Plates ride on a delivery robot's plastic trays, and slide and rattle on the bare floor. Design a loose liner.

- The tray's recess is 403 x 376 mm at its floor. Two corners have a radius of 82.5 mm, the other two 16.5.
- A 0.7 mm fillet runs round the foot of the recess wall.
- The wall is 7 mm high, but only 3.5 round the two large corners. Some lip must remain above the liner everywhere.
- Dishes weigh up to 10 kg in all and may come hot from the kitchen.
- Staff lift it out to wash it, without tools.
- 4,500 are needed a year.

Hot plates and frequent washing lead me to silicone, which also grips glazed dishes. A flat shape needs no mould, so the mat is die cut from sheet.

The low corners limit its thickness. At 2 mm, 1.5 mm of lip is left there and 5 mm elsewhere.

The outline follows the recess at a distance of 2.5 mm, which makes it 398 x 371 mm with corner radii of 80 and 14. A gap of 0.8 mm would be just wider than the fillet at the foot of the wall, and a cool mat laid in the middle would lie flat. A hot one wouldn't: silicone grows by about 0.25 mm per metre and kelvin, so 30 K from hot dishes or the wash add 3 mm to the mat's width, and there would be only 1.6 mm of play. The mat would then climb the fillet or buckle. The gap of 2.5 mm leaves 1.5 mm a side for the growth and 1 mm to clear the fillet. The mat stays put by its weight and by the wall round it. With no glue or studs, it lifts straight out.

CAD program (build123d, mm):

```python
"""Tray mat."""

from build123d import *

mat_t = 2
mat_gap = 2.5  # to the foot of the recess wall: 1.5 for a hot mat's growth, 1 to clear the fillet
tray_plan = (205, -224, 159, 86, 20)
tray_wall = 2.5


def inset(outline, by):
    half, rear, front, r_rear, r_front = outline
    return half - by, rear + by, front - by, r_rear - by, r_front - by


def plan(outline, z=0):
    half, rear, front, r_rear, r_front = outline
    with BuildSketch(Plane.XY.offset(z)) as s:
        with Locations((0, (rear + front) / 2)):
            Rectangle(2 * half, front - rear)
        fillet([v for v in s.vertices() if abs(v.Y - rear) < 0.01], r_rear)
        fillet([v for v in s.vertices() if abs(v.Y - front) < 0.01], r_front)
    return s.sketch


tray_mat_plan = inset(tray_plan, tray_wall + 1 + mat_gap)  # the recess is 1 smaller all round at its floor

with BuildPart() as p:
    extrude(plan(tray_mat_plan), amount=mat_t)

result = p.part
```
